An FPV camera hangs between two upright posts at the nose of a quadcopter. One holder on each side joins it to its post, which makes 6,000 holders a year.

- Posts: brass hexagons, 4.7 mm across flats and 5.4 mm over corners, 25 mm long between two plates. Their axes are 26.4 mm apart, and they may stop at any angle when tightened.
- Camera: 19 mm wide and 19 mm high, 6 g, with an M2 thread 4 mm deep in each side. The threads lie on the tilt axis, 6.5 mm behind the posts' axes and at half their height.
- The pilot tilts the camera by hand from level to 35 degrees up. It must stay there in flight, and its case must not catch on the holder.
- Outward, there is 4.8 mm from the post's axis to the edge of the plates.
- The holder should soften vibration and survive crashes.

Only 3.7 mm lies between the post's axis and the camera, so holder and post share a tight space. TPU suits it: soft enough to grip a post and damp vibration, tough enough for crashes. At 6,000 a year a mould pays.

A sleeve 8.6 mm across slides over the post. Its bore is round and 5.1 mm at the waist, so it grips the 5.4 mm corners at whatever angle the post stops. From the waist it opens toward both ends, which gives draft and a lead-in.

A web 2.4 mm thick runs back past the tilt axis. There a 7 mm round pad, with a 2.2 mm hole for the M2 screw, stands 0.3 mm proud toward the camera. Sleeve and web stay behind that face, so only the pad rubs, and tightening the screw sets the friction.

The piece is symmetrical about half height. Turned over it serves the other side, and the mould parts on that plane, with a slide for the screw hole.

The model, in CadQuery:

```python
"""Camera cheek. About the middle of its post; turned over, it serves the other side."""

import math
import cadquery as cq

LEAD_IN = 0.3
DRAFT = 0.6  # degrees, on sleeve, web and bore
M2_HOLE = 2.2
POST_L = 25
POST_BORE = 5.1  # at the sleeve's waist: round, so that it grips the hexagon's corners at whatever angle the post stops
FRONT_POST = (13.2, -66.5)
CAMERA_W = 19
CAMERA_Y = -60
CHEEK_SLEEVE_D, CHEEK_T, CHEEK_L, CHEEK_PAD_D, CHEEK_PAD_H = 8.6, 2.4, 16, 7, 0.3


def post_room():
    """The bore of a sleeve, about its middle: it grips the post most at its waist and opens to each end."""
    straight = POST_L / 2 - 2 * LEAD_IN
    mouth = POST_BORE / 2 + math.tan(math.radians(DRAFT)) * straight
    return (
        cq.Workplane("XZ")
        .polyline([(0, 0), (POST_BORE / 2, 0), (mouth, straight), (mouth + LEAD_IN, POST_L / 2), (0, POST_L / 2)])
        .close()
        .revolve(360, (0, 0), (0, 1))
        .mirror("XY", union=True)
    )


CHEEK_IN = CAMERA_W / 2 - FRONT_POST[0]  # the pad that bears on the camera, from the post's axis
CHEEK_FLAT = CHEEK_IN + CHEEK_PAD_H  # sleeve and web stand back to here, so that the camera's corners swing past them
CHEEK_OUT = CHEEK_FLAT + CHEEK_T + CHEEK_PAD_H
CHEEK_PIVOT = CAMERA_Y - FRONT_POST[1]

sleeve_r = CHEEK_SLEEVE_D / 2
web_out = CHEEK_FLAT + CHEEK_T

# sleeve and web in one outline
cheek = (
    cq.Workplane("XY")
    .moveTo(CHEEK_FLAT, -math.sqrt(sleeve_r**2 - CHEEK_FLAT**2))
    .threePointArc((sleeve_r, 0), (web_out, math.sqrt(sleeve_r**2 - web_out**2)))
    .lineTo(web_out, CHEEK_L - 0.8)
    .tangentArcPoint((-0.8, 0.8))
    .lineTo(CHEEK_FLAT + 0.8, CHEEK_L)
    .tangentArcPoint((-0.8, -0.8))
    .close()
    .extrude(POST_L / 2, taper=DRAFT)
    .mirror("XY", union=True)
)

pivot = cq.Workplane("YZ", origin=(CHEEK_IN, CHEEK_PIVOT, 0))
cheek = (
    cheek
    .union(pivot.circle(CHEEK_PAD_D / 2).extrude(CHEEK_OUT - CHEEK_IN))  # friction pad and seat of the screw
    .cut(pivot.circle(M2_HOLE / 2).extrude(CHEEK_OUT - CHEEK_IN))
    .cut(post_room())
)

result = cheek
```
